The output of a wing servo takes torque from the last pinion to the arm. Depths in mm below the case's top face.
- Arm: standard 25-tooth spline, Ø4.93, 3.3 high above the face, held by an M2.3 screw.
- Bearings: 5×9×2.5 at 0.9 to 3.4; 3×7×2 at 10.4 to 12.4. End float 0.05. An O-ring 5×0.5 seals at 0.3 to 0.9.
- Pinion: 10 teeth, module 0.3, 25°, shift 0.7, teeth from 3.5 to 6.8, axis 5.85 away. Ratio 2.8.
- Room: Ø9.1 down to 6.8; below that, a wheel leaves radius 1.82 on the pinion's side.
- Case stops at ±70°, opposite the pinion: radius 3.6 outward, 7.2 to 10.4 deep.
- Sensor: D bore Ø1.96, flat 0.48 off axis, 13 to 15.7 deep.
- 1.18 N·m peak, with 112 N on the arm 4.35 above the face. Rain outside.
- 1,500 a year.

Wheel, shaft, spline and stop tab are one piece of 16MnCr5, turned from bar, with no joint to slip. The wheel has 28 teeth, is Ø8.9 and 3.1 mm wide, and clears its room by 0.1 mm all round.

The spline is broached and runs out in a Ø4.4 groove. Around the screw hole, the torque gives about 76 MPa of shear there.

The journals finish 0.005 mm under the bearings' bores, so the shaft slides in by hand. That size is over the nickel: an even coat of 5 µm adds 0.01 mm to the diameter, so they are ground 0.015 mm under before plating. A Ø5.9 collar and the end of the stem set the 0.05 mm float. The stem is Ø3.4, which passes the neighbouring wheel by 0.12 mm.

A tab under the wheel, 2 mm wide and reaching to radius 4.1, meets the stops. It ends at depth 10.2 and blends into the stem with R1.6 fillets. The Ø2 end has a flat for the sensor, a little tight in its bore, so no motion is lost. Nickel plating resists the rain.

CAD program (CadQuery, mm):

```python
"""Output gear."""

from math import acos, cos, pi, radians, sin, tan
import cadquery as cq

THICK = 10
RIM = 0.25
MODULE = 0.3  # the fast meshes would have 0.15 to 0.25, but this is the finest hob
PRESSURE_ANGLE, DEDENDUM = 25, 1.25
MESHES = {  # the shift is the pinion's, the width the wheel's, and the backlash comes off each tooth
    5: dict(pinion=10, wheel=28, centres=5.85, shift=0.7, pinion_d=3.9, wheel_d=8.9, width=3.1, backlash=0.008),
    4: dict(pinion=9, wheel=24, centres=4.95, shift=0.6, pinion_d=3.55, wheel_d=7.45, width=1.8, backlash=0.008),
    3: dict(pinion=9, wheel=24, centres=4.95, shift=0.6, pinion_d=3.55, wheel_d=7.45, width=0.8, backlash=0.01),
    2: dict(pinion=7, wheel=27, centres=4.95, shift=0.6, pinion_d=2.9, wheel_d=8.05, width=0.5, backlash=0.01),
    1: dict(pinion=7, wheel=24, centres=4.5, shift=0.6, pinion_d=2.9, wheel_d=7.15, width=0.5, backlash=0.01)}
WHEEL_GAP = 0.2
FACE_GAP = 0.1
UPPER = dict(bore=5, outside=9, width=2.5, ring=6, shoulder=8)
LOWER = dict(bore=3, outside=7, width=2, ring=4.3, shoulder=6.2)
ROOF = 0.3
SHAFT_FLOAT = 0.05
JOURNAL_PLAY = 0.005
UPPER_JOURNAL, LOWER_JOURNAL = UPPER["bore"] - JOURNAL_PLAY, LOWER["bore"] - JOURNAL_PLAY
SEAL_SEAT_H = 0.6
UPPER_TOP_Z = -(ROOF + SEAL_SEAT_H)
CEILING_Z = UPPER_TOP_Z - UPPER["width"]
GEAR_TOP_Z = CEILING_Z - FACE_GAP
WHEEL_Z = {n: GEAR_TOP_Z + WHEEL_GAP - sum(WHEEL_GAP + m["width"] for k, m in MESHES.items() if k >= n) for n in MESHES}  # undersides
DECK_A_Z = WHEEL_Z[2] - FACE_GAP
LOWER_Z = DECK_A_Z - LOWER["width"]
LEAD_IN, THIN_LEAD_IN = 0.3, 0.15  # where a wall is thin, both pieces have half the lead-in
SPLINE_TEETH, SPLINE_D, SPLINE_ROOT_D, SPLINE_H, SPLINE_VEE, SPLINE_SINK_D = 25, 4.93, 4.5, 3.3, 60, 3.1
RELIEF_D, RELIEF_W, RELIEF_Z = 4.4, 0.4, -0.25  # the broach runs out in a groove, mostly inside the cover
ARM_SCREW_D = 2.3
ARM_SCREW_THREAD = 0.4
ARM_TAP_DEEP = 4.5
ARM_DRILL_DEEP = 5.4
COLLAR_D, STEM_D, KEY_D, KEY_FLAT, KEY_Z = 5.9, 3.4, 2, 0.5, -15.5
TAB_W = 2
TAB_R = 4.1
TAB_FILLET = 1.6
TAB_Z, SHOULDER_Z = DECK_A_Z + WHEEL_GAP, DECK_A_Z + SHAFT_FLOAT
POT_Z = -13
POT_BOSS_H = 0.4


def level(z):
    return cq.Workplane("XY", origin=(0, 0, z))


def polar(r, angle):
    return r * cos(angle), r * sin(angle)


def involute(angle):
    return tan(angle) - angle


def wheel_teeth(n):
    """The wheel has the shift that closes mesh n at its centres."""
    mesh, alpha = MESHES[n], radians(PRESSURE_ANGLE)
    mean = (mesh["pinion"] + mesh["wheel"]) / 2
    working = acos(MODULE * mean * cos(alpha) / mesh["centres"])
    shift = mean * (involute(working) - involute(alpha)) / tan(alpha) - mesh["shift"]
    return dict(count=mesh["wheel"], shift=shift, tip_d=mesh["wheel_d"], backlash=mesh["backlash"])


def root_d(teeth):
    return MODULE * (teeth["count"] + 2 * (teeth["shift"] - DEDENDUM))


def half_tooth(teeth, r):
    """Half the angle that an involute tooth takes at radius r."""
    alpha, pitch_r = radians(PRESSURE_ANGLE), MODULE * teeth["count"] / 2
    roll = acos(min(pitch_r * cos(alpha) / r, 1))
    thick = MODULE * (pi / 2 + 2 * teeth["shift"] * tan(alpha)) - teeth["backlash"]
    return thick / (2 * pitch_r) + involute(alpha) - involute(roll)


def gear_sketch(z, teeth):
    """Involute teeth with round roots, the first on +x."""
    tip, root = teeth["tip_d"] / 2, root_d(teeth) / 2
    foot = max(MODULE * teeth["count"] / 2 * cos(radians(PRESSURE_ANGLE)), root + 0.3 * MODULE)
    middle = (foot + tip) / 2
    foot_half, middle_half, tip_half = [half_tooth(teeth, r) for r in (foot, middle, tip)]
    pitch, heel_r = 2 * pi / teeth["count"], (root + foot) / 2
    heel = foot_half * foot / heel_r
    gear = level(z).moveTo(*polar(heel_r, -heel))
    for k in range(teeth["count"]):
        a = k * pitch
        gear = (
            gear.lineTo(*polar(foot, a - foot_half))
            .threePointArc(polar(middle, a - middle_half), polar(tip, a - tip_half))
            .threePointArc(polar(tip, a), polar(tip, a + tip_half))
            .threePointArc(polar(middle, a + middle_half), polar(foot, a + foot_half))
            .lineTo(*polar(heel_r, a + heel))
            .threePointArc(polar(root, a + pitch / 2), polar(heel_r, a + pitch - heel))
        )
    return gear.close()


def spline_outline():
    """Servo spline: vee grooves between flat lands, the first land on +x."""
    root, tip, half = SPLINE_ROOT_D / 2, SPLINE_D / 2, pi / SPLINE_TEETH
    land = half - (tip - root) * tan(radians(SPLINE_VEE / 2)) / tip
    return [polar(r, 2 * half * k + a) for k in range(SPLINE_TEETH) for r, a in ((tip, -land), (tip, land), (root, half))]


def drilled(d, depth):
    """A blind hole from z = 0 down, with the drill's point."""
    return (
        cq.Workplane("XZ")
        .polyline([(0, 0), (0, -depth - 0.18 * d), (d / 2, -depth), (d / 2, 0)])
        .close()
        .revolve(360, (0, 0, 0), (0, 1, 0))
    )


def shaft_profile():
    """Radius and height of the output shaft's corners, from the top of the spline down; wheel and stop tab are left out."""
    tip, relief, upper, lower = SPLINE_D / 2, RELIEF_D / 2, UPPER_JOURNAL / 2, LOWER_JOURNAL / 2
    spline = [(tip - RIM, SPLINE_H), (tip, SPLINE_H - RIM), (tip, RELIEF_Z + RELIEF_W)]
    groove = [(relief, RELIEF_Z + RELIEF_W), (relief, RELIEF_Z), (upper - THIN_LEAD_IN, RELIEF_Z)]
    journal = [(upper, RELIEF_Z - THIN_LEAD_IN), (upper, CEILING_Z), (COLLAR_D / 2, CEILING_Z), (COLLAR_D / 2, GEAR_TOP_Z)]
    stem = [(STEM_D / 2, GEAR_TOP_Z), (STEM_D / 2, SHOULDER_Z), (lower, SHOULDER_Z), (lower, LOWER_Z + LEAD_IN), (lower - LEAD_IN, LOWER_Z),
            (KEY_D / 2, LOWER_Z), (KEY_D / 2, KEY_Z + LEAD_IN), (KEY_D / 2 - LEAD_IN, KEY_Z)]
    return spline + groove + journal + stem


teeth = wheel_teeth(5)
gear = (
    cq.Workplane("XZ")
    .polyline([(0, SPLINE_H), *shaft_profile(), (0, KEY_Z)])
    .close()
    .revolve(360, (0, 0, 0), (0, 1, 0))
    .union(gear_sketch(WHEEL_Z[5], teeth).extrude(MESHES[5]["width"]))
    .cut(level(0).circle(SPLINE_D).polyline(spline_outline()).close().extrude(SPLINE_H))
)

# arm screw's hole
gear = (
    gear.faces(">Z")
    .workplane()
    .cskHole(ARM_SCREW_D, SPLINE_SINK_D, 90, depth=ARM_TAP_DEEP)
    .cut(drilled(ARM_SCREW_D - ARM_SCREW_THREAD, ARM_DRILL_DEEP).translate((0, 0, SPLINE_H)))
)

# stop tab, whose tip the hob runs through, and the flat for the potentiometer
tab_h = WHEEL_Z[5] - TAB_Z
tab = (
    level(TAB_Z)
    .center(0, THICK / 2)
    .rect(TAB_W, THICK)
    .extrude(tab_h)
    .intersect(level(TAB_Z).circle(TAB_R).extrude(tab_h))
    .union(level(TAB_Z).circle(STEM_D / 2).extrude(tab_h))
    .edges("|Z")
    .filter(lambda e: 0.1 < e.Center().y < STEM_D / 2)
    .fillet(TAB_FILLET)
    .intersect(gear_sketch(TAB_Z, teeth).extrude(tab_h))
)
flat = (
    cq.Workplane("XY", origin=(0, KEY_D - KEY_FLAT, KEY_Z))
    .box(KEY_D, KEY_D, POT_Z + POT_BOSS_H - KEY_Z, centered=(True, True, False))
)

result = gear.union(tab).cut(flat)
```
